- The lower half of a folding scissor that turns a swashplate with its rotor shaft, at 933 rpm.
- Datum: the elbow pin. The ball joint lies 152 mm away.
- Elbow: a fork with a 12.2 mm gap. The pin runs in a bush 8 mm outside and 10 mm long.
- Far end: a spherical bearing, 18 mm outside and 6.5 mm wide, pressed in. Its axis is square to both the pin and the link's length. It must not work out toward one side.
- Load: 60 N at the ball, parallel to the elbow pin.
- Outdoors, with spray mist.
- 80 a year.

The side force bends the link about its elbow, so the wide way of the section lies parallel to the pin. Just past the elbow it is 12 × 8.5 mm, and 60 N × 146 mm over 204 mm³ gives 43 MPa. That is modest for 7075-T6, which keeps the whirling mass low.

From there the link widens evenly to 22 mm at the eye. This leaves 2 mm of metal round the 18 mm bearing. The bearing presses in from one face against a 1 mm lip that remains at the other, so it can't leave that way.

At the elbow a 12 mm cube fills the fork with 0.1 mm of play on each side and takes the bush in an 8 mm cross hole. The two holes are square to each other, so the link is milled from plate in two set-ups.

CAD program (build123d, mm):

```python
"""Long link."""

import math
from build123d import *

PIVOT_BUSH = (6, 8, 10)
EYE_LIP = 1
EYE_T = 6.5
LONG_LINK = 152
TONGUE = 12
TIGHT = 0.02
LEAD_IN = 0.5
HANGING = (Align.CENTER, Align.CENTER, Align.MAX)


def sin(angle):
    return math.sin(math.radians(angle))


def cos(angle):
    return math.cos(math.radians(angle))


def polar(radius, angle, z=0):
    return Vector(radius * cos(angle), radius * sin(angle), z)


def outline(corners):
    """A sketch through corners (u, v), or (u, v, radius) where they are rounded."""
    if sum(a[0] * b[1] - a[1] * b[0] for a, b in zip(corners, [*corners[1:], corners[0]])) < 0:
        corners = corners[::-1]
    with BuildSketch() as sketch:
        Polygon(*[c[:2] for c in corners], align=None)
        for u, v, radius in (c for c in corners if len(c) > 2 and c[2]):
            fillet(sketch.vertices().sort_by_distance((u, v, 0))[0], radius)
    return sketch.sketch


def frame(origin, z_dir=(0, 0, 1), x_dir=None):
    return Plane(origin, x_dir=x_dir, z_dir=z_dir).location


def radial(radius, angle, z=0):
    """Facing outward from the z axis."""
    return frame(polar(radius, angle, z), polar(1, angle), (0, 0, 1))


def holes(d, depth, places):
    """Holes into the part being built, down each place's z."""
    with Locations(*places):
        Cylinder(d / 2, depth, align=HANGING, mode=Mode.SUBTRACT)


def bores(d, depth, places):
    """Holes with a lead-in chamfer."""
    holes(d, depth, places)
    with Locations(*places):
        Cone(d / 2, d / 2 + LEAD_IN, LEAD_IN, align=HANGING, mode=Mode.SUBTRACT)


length = LONG_LINK

half, top = TONGUE / 2, EYE_T / 2 + EYE_LIP
with BuildPart() as link:
    with BuildSketch():
        add(outline([(-half, -half), (14, -half, 8), (length, -11), (length, 11), (14, half, 8), (-half, half)]))
        with Locations((length, 0)):
            Circle(11)
    extrude(amount=top, both=True)
    Box(TONGUE, TONGUE, TONGUE)
    bores(18 - TIGHT, EYE_T + EYE_LIP, [(length, 0, top)])
    holes(16.5, 2 * top, [(length, 0, top)])
    holes(PIVOT_BUSH[1], TONGUE, [radial(half, 90)])

result = link.part
```
